- Base of a small rover's frame: floor and two outer sides, open above so that motors and battery can be lowered in.
- Datum: centre of the floor's underside; x forward, z up.
- Four axle housings sit on the outer side faces at y ±176. Each needs a 60 mm bore at x ±180, z 57.8, and four M6 points on an 80 mm circle at 45°.
- Each bore takes up to 2 kN radially.
- A belt plate rests at z 154.3, held by M6 threads at x −160, 0 and 160, y ±150.
- Eight M6 studs, bonded to a plastic tub, come up through the floor at x ±74 and ±222, y ±150.
- Two 6 mm walls stand at y ±124, with 30 mm tenons at x −200, 0 and 200. Each has two 60 mm bores for the axles' inner housings, in line with the tray's. Three 4 mm walls stand at x −246, 74 and 246, with tenons at y ±70.
- Needed: 60 a year.

Floor and sides have to hold four bores in line, so I make them from one sheet instead of joining three. At 60 a year, laser cutting and folding needs no tool of its own. Folds and welds still shift the bores by some tenths of a millimetre, too much for the axles. So the laser cuts them to 58 mm, and they are bored to the 60 mm drawn here after welding, in line with those of the inner walls.

The sheet is 4 mm 5052-H32, which folds to a 4 mm inside radius and welds well. At a bore, 2 kN on 60 × 4 mm is only 8 MPa.

The sides stop at z 125.3. Only six 40 mm wide tabs go on up to the belt plate and fold inward, so the top stays open. With the two floor bends that makes four bend lines. The tabs and the housing points have 8.7 mm holes for M6 clinch nuts.

The slots are 0.2 mm larger than the tenons, so the walls locate themselves for welding. The stud holes are 8 mm, because bonded studs never sit exactly in place. The tray is 508 mm long, which leaves about 6 mm of floor beyond the end slots.

The part in build123d (millimetres):

```python
"""Frame tray. Floor and outer walls folded from one sheet, with six tabs for the belt, and slots that locate the five walls for welding."""

import math
from build123d import *

WHEELBASE = 360
TYRE_D = 265
AXLE_X = WHEELBASE / 2
AXLE_Z = TYRE_D / 2
BELT_Z = 229
TUB_Z = 70
TUB_T = 3.5
FRAME_T, FRAME_R, FRAME_HALF_L, OUTER_Y = 4, 4, 254, 176
INNER_Y, INNER_T = 121, 6  # the inner walls' inner faces, and their thickness
TUB_STUD_HEAD = (23, 1.2)
TUB_STUD_HOLE = 8
FRAME_Z = TUB_Z + TUB_T + TUB_STUD_HEAD[1]
SIDE_TOP = 200
END_X = 244
CROSS_X = 76
TENON_W = 30
TENON_PLAY = 0.2
TENON_XS = (-200, 0, 200)
TENON_Y = 70
TAB_W, TAB_Y, POST_XS, POST_Y = 40, 138, (-160, 0, 160), 150
TUB_STUDS = [((k - 1.5) * 148, s * 150) for s in (-1, 1) for k in range(4)]
POSTS = [(x, s * POST_Y) for s in (-1, 1) for x in POST_XS]
CLINCH = {4: (5.4, 7.9, 2), 5: (6.4, 8.7, 2), 6: (8.7, 11, 4)}  # shank, body, height
PILOT_D = 60
HOUSING_BOLT_R = 40


def polar(r, degrees):
    return r * math.cos(math.radians(degrees)), r * math.sin(math.radians(degrees))


def square(r):
    """Four places on a bolt circle."""
    return [polar(r, a) for a in (45, 135, 225, 315)]


def strip(points, radius, t):
    """The section of bent sheet: t thick to the left of a line through the points, whose corners have the inside radius."""
    ways = [(Vector(b) - Vector(a)).normalized() for a, b in zip(points, points[1:])]
    lefts = [Vector(-w.Y, w.X) for w in ways]
    mitres = [lefts[0], *((a + b) / (1 + a.dot(b)) for a, b in zip(lefts, lefts[1:])), lefts[-1]]
    near, far = [Vector(p) for p in points], [Vector(p) + m * t for p, m in zip(points, mitres)]
    with BuildSketch() as section:
        with BuildLine():
            Polyline(*near, *far[::-1], close=True)
        make_face()
        for k, (a, b) in enumerate(zip(ways, ways[1:]), 1):
            inside, outside = (far[k], near[k]) if a.cross(b).Z > 0 else (near[k], far[k])
            fillet(section.vertices().sort_by_distance(inside)[0], radius)
            fillet(section.vertices().sort_by_distance(outside)[0], radius + t)
    return section.sketch


def housing_holes(z):
    """The pilot bore and four clinch-nut holes for each axle, as a sketch in x and z."""
    with BuildSketch() as holes:
        with Locations((-AXLE_X, z), (AXLE_X, z)):
            Circle(PILOT_D / 2)
            with Locations(*square(HOUSING_BOLT_R)):
                Circle(CLINCH[6][0] / 2)
    return holes.sketch


top, holes = BELT_Z - FRAME_Z, housing_holes(AXLE_Z - FRAME_Z)
section = strip([(-TAB_Y, top), (-OUTER_Y, top), (-OUTER_Y, 0), (OUTER_Y, 0), (OUTER_Y, top), (TAB_Y, top)], FRAME_R, FRAME_T)
with BuildPart() as tray:
    with BuildSketch(Plane.YZ):
        add(section)
    extrude(amount=FRAME_HALF_L, both=True)
    with BuildSketch(Plane.XZ) as side:
        Rectangle(2 * FRAME_HALF_L, SIDE_TOP - FRAME_Z, align=(Align.CENTER, Align.MIN))
        with Locations(*[(x, 0) for x in POST_XS]):
            Rectangle(TAB_W, top + 1, align=(Align.CENTER, Align.MIN))
        fillet(side.vertices().group_by(Axis.Y)[1], 6)
        add(holes, mode=Mode.SUBTRACT)
    extrude(amount=OUTER_Y + 1, both=True, mode=Mode.INTERSECT)
    with Locations(*[(x, y, top) for x, y in POSTS]):
        Hole(CLINCH[6][0] / 2, FRAME_T)
    with Locations(*[(x, y, FRAME_T) for x, y in TUB_STUDS]):
        Hole(TUB_STUD_HOLE / 2, FRAME_T)
    with BuildSketch():
        with Locations(*[(x, s * (INNER_Y + INNER_T / 2)) for x in TENON_XS for s in (-1, 1)]):
            Rectangle(TENON_W + TENON_PLAY, INNER_T + TENON_PLAY)
        with Locations(*[(x, s * TENON_Y) for x in (-END_X - FRAME_T / 2, CROSS_X - FRAME_T / 2, END_X + FRAME_T / 2) for s in (-1, 1)]):
            Rectangle(FRAME_T + TENON_PLAY, TENON_W + TENON_PLAY)
    extrude(amount=FRAME_T, mode=Mode.SUBTRACT)

result = tray.part
```
